- A setter changes a gripper's force with a small rotary switch behind a sheet-metal lid. This part shuts the switch's opening against dust and oil mist, and must come out by hand without tools.
- Lid: 1 mm thick, with a round 5 mm hole. Heights count outward from its outer face.
- Outer cover: a window 15 mm wide in front of the hole, its edge from height 14 to 16. Fingers cannot reach far into it.
- Hinged flap over the window: its inside is 22 mm above the lid.
- Two sensor leads pass the hole, their near sides about 5 mm from its axis.
- Load: only the pull of two fingers. Workshop air, with traces of oil.
- Quantity: 1,500 a year.

It must seal a plain hole, hold itself there and let go by hand, so it is one piece of rubber. NBR stands the oil.

The neck is 5.3 mm in the 5 mm hole and seals by its squeeze. Behind the lid a 5.7 mm bead holds it, with a tapered nose to start it in the hole. Outside, a 7.4 mm flange rests on the sheet and stays clear of the leads.

The window lies 14 mm out, where fingers could not grasp a flat plug. The stem is therefore 20 mm long: it stands 4 mm out of the window and still leaves 2 mm under the closed flap. It tapers from 6.6 to 5 mm, stout enough to push the plug home without folding, and ends in a 5.8 mm bead for the fingertips.

The mould parts at the flange and is fed through the stem. Both beads are undercut, but soft rubber strips out of them, so no slides are needed.

The model, in CadQuery:

```python
"""Switch plug. Along z; the lid's outer face is z = 0. Its stem stands out of the window into the flap's dome, and ends in a bead for the fingers."""

import cadquery as cq

LID_T = 1
PLUG_D, PLUG_SQUEEZE, PLUG_STEM, PLUG_STEM_D, PLUG_BEAD_D = 5, 0.3, 20, (6.6, 5), 5.8

r, (root, neck), bead = (PLUG_D + PLUG_SQUEEZE) / 2, (d / 2 for d in PLUG_STEM_D), PLUG_BEAD_D / 2
nose = [(0, -LID_T - 1.3), (r - 0.6, -LID_T - 1.3), (r + 0.2, -LID_T - 0.3), (r + 0.2, -LID_T), (r, -LID_T), (r, 0)]
stem = [(root + 0.4, 0), (root + 0.4, 1.2), (root, 1.2), (neck, PLUG_STEM - 8), (neck, PLUG_STEM - 2.2), (bead, PLUG_STEM - 1.2), (bead, PLUG_STEM - 0.6), (neck - 0.2, PLUG_STEM), (0, PLUG_STEM)]
plug = cq.Workplane("XZ").polyline(nose + stem).close().revolve(360, (0, 0, 0), (0, 1, 0))

result = plug
```
